We need a spindle that joins gear and propeller on a toy quadcopter; 800,000 a year, so the price of each counts.

Heights are from the gear's underside, upward. The nylon gear has a 1.98 mm bore, 2.6 long, and is fitted from the spindle's top end. Oiled bronze bushes with 2 mm bores sit at 3.0 to 5.0 and 16.9 to 18.9. A DIN 6799 clip of size 1.5, 0.4 thick, goes in at 19.0, above the upper bush. The propeller's hub reaches from 19.3 to 33.3; round its bore the foot is set back 0.1, and rests on the clip at 19.4. Its 2 mm bore has a flat from about 26 upward, 0.73 from the axis, and a 1.2 mm screw crosses it at 28.3, square to that flat. The screw must find its hole without searching.

Below the gear 1.8 mm is free. The propeller pulls up with 0.44 N, which must reach the gear's hub, and takes 5.5 mN m at 5,300 rpm. Air may be damp.

Thrust has to pull the gear upward, so the shaft gets a head under it, 3.4 mm across and 0.7 thick. Heading soft wire forms head and shank in one blow and wastes little metal. Stainless steel 420 resists damp, and can be hardened afterwards for the bushes.

A knurl of 2.05 mm over the first 2.4 mm grips the gear. Above it the shank is ground to 1.97 mm, which leaves 0.03 in the bushes and lets the gear pass.

The clip's groove is 0.5 mm wide and 1.5 mm across at its bottom. That is the thinnest round section, and torque gives only 16 x 5.5 / (π x 1.5³) = 8 MPa there.

A flat at 0.7 mm from the axis starts at 25.8 mm and turns the hub to its one right position. The 1.25 mm cross hole then lines up with the screw. The shaft ends at 33.1 mm, 0.2 below the hub's top, with a chamfer to lead parts on.

The model, in build123d:

```python
"""Rotor shaft."""

from functools import cache
from build123d import *

HUB_Z = 12
HUB_H = 14
PROP_SCREW_Z = 9
GEAR_Z = -7.3
GEAR_HUB = 2.6
SHAFT_D, KNURL_D, HEAD_D, HEAD_H, CROSS_HOLE = 1.97, 2.05, 3.4, 0.7, 1.25
SHAFT_L = HUB_Z + HUB_H - 0.2 - GEAR_Z
BUSH_L = 2
BUSH_Z = (-4.3, 9.6)
CLIP_GROOVE = 1.5
CLIP_T = 0.4
CLIP_Z = BUSH_Z[1] + BUSH_L + 0.1
GROOVE_Z, GROOVE_W = CLIP_Z - 0.05 - GEAR_Z, CLIP_T + 0.1  # on the shaft
FLAT, FLAT_FROM = 0.7, 6.5  # axis to the flat that clocks the hub, and where it starts above the hub's foot


@cache
def make_rotor_shaft():
    with BuildPart() as shaft:
        with BuildSketch(Plane.XZ):
            Polygon((0, -HEAD_H), (HEAD_D / 2, -HEAD_H), (HEAD_D / 2, 0), (KNURL_D / 2, 0), (KNURL_D / 2, GEAR_HUB - 0.2), (SHAFT_D / 2, GEAR_HUB - 0.1),
                    (SHAFT_D / 2, SHAFT_L - 0.3), (SHAFT_D / 2 - 0.2, SHAFT_L), (0, SHAFT_L), align=None)
        revolve(axis=Axis.Z)
        with BuildSketch(Plane.XY.offset(GROOVE_Z)):
            Circle(SHAFT_D)
            Circle(CLIP_GROOVE / 2, mode=Mode.SUBTRACT)
        extrude(amount=GROOVE_W, mode=Mode.SUBTRACT)
        with Locations((0, -FLAT, HUB_Z + FLAT_FROM - GEAR_Z)):
            Box(SHAFT_D, 1, HUB_H, align=(Align.CENTER, Align.MAX, Align.MIN), mode=Mode.SUBTRACT)
        with Locations((0, 0, HUB_Z + PROP_SCREW_Z - GEAR_Z)):
            Cylinder(CROSS_HOLE / 2, 4, rotation=(90, 0, 0), mode=Mode.SUBTRACT)
    return shaft.part


result = make_rotor_shaft()
```
